This is the insulating floor of a cooled cargo drawer in a medical delivery drone.

- The drawer is 159.4 × 377.4 mm inside, with a flat plywood floor. From that floor to the rim is 86.75 mm.
- The floor insulation and an equally thick lid, with 3 mm cold packs on its underside, share that height with the cargo space, which must stay at least 60 mm high.
- Two flat cold packs, 138 × 178 × 3 mm, lie on the panel. Each absorbs 11 kJ at 4 °C.
- With 30 °C below the drawer, those two packs must cover the floor's heat leak for at least 30 minutes.
- The cargo weighs 2.5 kg, and twice that in a pull-up.
- 30 a year.

Two packs hold 22 kJ, so over 30 minutes the floor may leak 12 W. Closed-cell foam conducts about 0.035 W/m K. At 10 mm thick, 0.060 m² with 26 K across it leaks at most 5.5 W, which gives over an hour. Five millimetres could leak up to 11 W and leave almost no reserve. Between the lower and upper cold packs, 10 mm foam leaves just over 60 mm for the cargo. Fifteen, with a lid to match, would cut the cargo space to 51 mm.

The panel is 159.2 × 377.2 mm, 0.1 mm clear of the drawer on every side, so it drops in without leaving a gap for warm air. Even at double load the cargo presses with only about 1 kPa, which soft foam carries. A plain rectangle laser-cut from sheet is enough, with 0.5 mm corner radii.

The part in CadQuery (millimetres):

```python
"""Liner panel."""

import cadquery as cq

FOAM = 10
LINER_W = 159.2
LINER_L = 377.2

width = LINER_W
length = LINER_L

result = (
    cq.Workplane("XY")
    .box(width, length, FOAM, centered=(True, True, False))
    .edges("|Z")
    .fillet(0.5)
)
```
